- Job: clamps the centre of two flexible skins from the air side of a diaphragm pump, against an outer plate 89 mm across.
- Datum: the end face of the rod. The rod is 19.95 mm across, is chamfered to 17.95 at this face, and is tapped 1/2-20 for a stud that runs through this part.
- The skins' air face lies 9 mm from the datum. They have a half-round bead, 3 wide and 1.5 high, on radius 8.5, and they fold round this plate's edge.
- Behind it, a rubber stop ring 44 mm across lies level with the datum.
- A valve pin must meet its back 40 mm from the axis, 4 mm from the datum.
- The stud joint is tightened to 51 N m. Before that, while the skins are clamped, this part is held from behind.
- 8.6 bar on the skins; their fold adds 4.5 kN at the edge.
- Wet air.
- 8,000 a year.

The stud's 51 N m makes about 20 kN, and it all bears on the rod's end between the thread and the chamfer, some 126 mm². That is 159 MPa, held for years in wet air. The same force on the thread holds the hub in tension, where strong aluminium risks stress corrosion, so I take 42CrMo4 bar, quenched and tempered, and zinc plate it.

The plate is turned and tapped. The thread lets it screw onto the stud and clamp the skins before the set goes into the rod.

It is 9 mm thick at the hub and 5 mm outside, where the pin lands. A cone from radius 22 to 28 joins the two. At its foot, pressure and fold together bend the plate to about 140 MPa, even with no help from the outer plate.

A recess 20 mm across and 1 mm deep takes the bead. The edge toward the skins has a 4 mm radius so that it doesn't cut them. Two 5 mm blind holes in the back take a pin spanner.

The model, in OpenSCAD:

```openscad
/* Inner plate. */

$fn = 96;

UNF_1_2_D = 12.7;  // the stud
HUB_BEAD = 8.5;
BEAD_W = 3;
BEAD_GROOVE = 1;
HUB_SEAT = 2 * HUB_BEAD + BEAD_W;
PLATE_R = 44.5;
PLATE_EDGE = 4;
// a pin spanner holds the inner plate
SPANNER_R = 32.5;
SPANNER_D = 5;
SPANNER_DEPTH = 3;
// thick at the hub, for the stud's 51 N m and the full liquid pressure
INNER_T = 5;
INNER_H = 9;
INNER_CONE = 28;
BUMPER_D = 44;

INNER_BACK = [
    [BUMPER_D / 2, 0],
    [INNER_CONE, INNER_H - INNER_T],
    [PLATE_R, INNER_H - INNER_T]
];

eps = 0.01;

module plate() {
    rounded_edge = [
        for (i = [0 : 24])
            let (a = i * 90 / 24)
            [PLATE_R - PLATE_EDGE + PLATE_EDGE * cos(a),
             INNER_H - PLATE_EDGE + PLATE_EDGE * sin(a)]
    ];

    rotate_extrude($fn = 192)
        polygon(concat([[0, 0]], INNER_BACK, rounded_edge, [[0, INNER_H]]));
}

// tapped: screwed onto the stud, it clamps the skins against the outer plate
module stud_hole() {
    translate([0, 0, -eps])
        cylinder(d = UNF_1_2_D, h = INNER_H + 2 * eps);
    translate([0, 0, INNER_H - BEAD_GROOVE])
        cylinder(d = HUB_SEAT, h = BEAD_GROOVE + eps);
}

module spanner_holes() {
    for (x = [SPANNER_R, -SPANNER_R])
        translate([x, 0, INNER_H - INNER_T - eps])
            cylinder(d = SPANNER_D, h = SPANNER_DEPTH + eps);
}

difference() {
    plate();
    stud_hole();
    spanner_holes();
}
```
